All electronics of a small robot ride on this part, so that they can be built on the bench and lowered into the hull as one. It rests on four M3 posts, 116 × 80 mm apart about the hull's centre, 7.5 mm above the floor. The way in is a hatch 242 mm long that narrows to 92 mm between its screw lobes.

From the same centre, x along the hull, it carries:
- a control board of 100 × 66 mm at y = −11 mm, with holes on 91 × 57 mm and solder joints beneath that need air
- a video transmitter at (22, 35) mm, with M3 ears 40 mm apart, which needs cooling
- a receiver of 40 × 20 mm at (−27, 35) mm, without screw holes.

The hull may shake, but stays dry inside. 200 a year.

Hatch and standoffs decide the width: at 91 mm the tray passes between the lobes with 0.5 mm on each side, so it is lowered in square to the hull. Its length of 130 mm puts 7 mm of sheet beyond the post holes' centres. I laser-cut it flat from 2 mm 5052 aluminium; with four supports and light boards it needs no folded edges.

The hull is dry inside, so the sheet stays bare. The transmitter lies directly on it, so the tray spreads its heat.

Four 3.4 mm holes fit the hull's posts. Six holes of 4.2 mm take self-clinching M3 fasteners: four standoffs that hold the board clear of the metal, and two nuts for the transmitter's ears. None of them can come loose inside the hull, and every screw is driven from above. The receiver needs no holes, only a flat area for double-sided tape.

Two of the standoffs, at y = −39.5 mm, sit 6 mm from the tray's edge, which is what such fasteners ask for. A tray of 90 mm would pass the hatch more freely, but would leave them 0.5 mm less, and its edge could bulge as they are pressed in.

The model, in CadQuery:

```python
"""Tray."""

import cadquery as cq

CLEAR = {3: 3.4, 4: 4.5, 5: 5.5, 6: 6.6}  # clearance holes by thread
DECK_R = 2
CLINCH_HOLE = 4.2  # for M3 self-clinching nuts and standoffs
TRAY_L = 130
TRAY_W = 91  # leaves 6 from the board's outer standoffs to the edge, and 0.5 on each side in the hatch
TRAY_T = 2
TRAY_SCREWS = [(a * 58, b * 40) for a in (-1, 1) for b in (-1, 1)]
BOARD_Y = -11
BOARD_SCREWS = [(a * 45.5, b * 28.5) for a in (-1, 1) for b in (-1, 1)]
VIDEO_AT = (22, 35)
VIDEO_EARS = 40

result = (
    cq.Workplane("XY")
    .box(TRAY_L, TRAY_W, TRAY_T, centered=(True, True, False))
    .edges("|Z")
    .fillet(DECK_R)
    .faces(">Z")
    .workplane(origin=(0, 0, TRAY_T))
    .pushPoints(TRAY_SCREWS)
    .hole(CLEAR[3])
    .faces(">Z")
    .workplane(origin=(0, 0, TRAY_T))
    .pushPoints(
        [(x, BOARD_Y + y) for x, y in BOARD_SCREWS]
        + [(VIDEO_AT[0] + way * VIDEO_EARS / 2, VIDEO_AT[1]) for way in (-1, 1)]
    )
    .hole(CLINCH_HOLE)
)
```
